If the motor of a breaker's spring drive fails, the operator charges the springs by pumping a loose rod up and down. Design the lever that takes the rod and turns the drive shaft.

The shaft's axis is the datum. The lever sits on a one-way clutch, 62 mm outside and 16 mm wide, which needs a tight seat: a 61.97 mm bore. Along the shaft there is room from 14 mm left to 11 mm right of the clutch's middle.

In front, a slotted plate stands 93 to 97 mm from the axis. Its slot is 24 mm wide and 90.5 mm high, with its middle level with the axis. The ends of the slot are to limit the lever to strokes of 35°, so the lever must reach through it at every angle. The front cover begins 137 mm from the axis. The rod is 14 mm thick and 450 mm long, and is pushed in from the front.

A stroke takes about 130 N at the rod's end, some 65 N m at the shaft. Used rarely. 600 a year.

At the ends of its stroke the lever points 17.5° up or down. A reach of 112 mm still puts its end 107 mm forward there, so it always stands through the slotted plate and never touches the cover.

The rod decides the thickness. Its 14 mm socket is drilled into the lever's end, 50 mm deep, and in 20 mm plate that leaves 3 mm on either side. The plate also fits the room along the shaft, with 1 mm to spare on the right. The arm is 28 mm high, so that it meets the slot's ends at 17.5°; at the socket's bottom, 65 N m bend it with at most 65,000 / 2,480 = 26 MPa.

Round the clutch, a 78 mm boss leaves an 8 mm wall, which holds the press fit. Generous 10 mm radii join it to the arm.

The outline is cut from S355 plate; then only the bore and the socket need machining. There is no return spring: the clutch lets go on the way back, and the lever falls by its own weight.

CAD program (build123d, mm):

```python
"""Charging lever. On a freewheel of its own: six strokes of 130 N on a 450 rod charge the springs, and it falls back by its weight.
The shaft's axis is z, with right at +z; the arm points forward along +x. The origin is the clutch's middle."""

from build123d import *

FREEWHEEL_D = 62
FREEWHEEL_SEAT = 61.97
PUMP_T = 20
PUMP_H = 28
PUMP_REACH = 112
PUMP_SOCKET = (14, 50)


def both(size):
    return (-size, size)


CUT = Mode.SUBTRACT
WAYS = {"+x": (1, 0, 0), "-x": (-1, 0, 0), "+y": (0, 1, 0), "-y": (0, -1, 0), "+z": (0, 0, 1), "-z": (0, 0, -1)}
CUTTER_R = 10


def across(axis, at):
    """The sketch plane square to an axis. Its two coordinates are the other axes, in the order x, y, z."""
    return {"x": Plane.YZ.offset(at), "y": Plane.XZ.offset(-at), "z": Plane.XY.offset(at)}[axis]


def outline(*corners):
    """A face through corners (u, v), or (u, v, radius) where they are rounded."""
    with BuildSketch() as face:
        with BuildLine():
            Polyline(*[corner[:2] for corner in corners], close=True)
        make_face()
        for u, v, radius in (corner for corner in corners if len(corner) == 3 and corner[2]):
            fillet(face.vertices().sort_by_distance((u, v, 0))[0], radius)
    return face.sketch


def rect(us, vs, radius=0):
    return outline((us[0], vs[0], radius), (us[1], vs[0], radius), (us[1], vs[1], radius), (us[0], vs[1], radius))


def discs(diameter, *centres):
    with BuildSketch() as face:
        with Locations(*(centres or [(0, 0)])):
            Circle(diameter / 2)
    return face.sketch


def blended(*sketches):
    """Their union, with its inside corners rounded to CUTTER_R."""
    with BuildSketch() as face:
        add(sketches)
        offset(amount=CUTTER_R)
        offset(amount=-CUTTER_R)
    return face.sketch


def prism(sketch, axis, start, end, mode=Mode.ADD):
    """Extrudes a sketch along an axis, from start to end."""
    extrude(across(axis, min(start, end)) * sketch, amount=abs(end - start), dir=WAYS["+" + axis], mode=mode)


with BuildPart() as arm:
    prism(blended(discs(FREEWHEEL_D + 16), rect((0, PUMP_REACH), both(PUMP_H / 2), 3)), "z", *both(PUMP_T / 2))
    Hole(FREEWHEEL_SEAT / 2)
    prism(discs(PUMP_SOCKET[0]), "x", PUMP_REACH - PUMP_SOCKET[1], PUMP_REACH, CUT)

result = arm.part
```
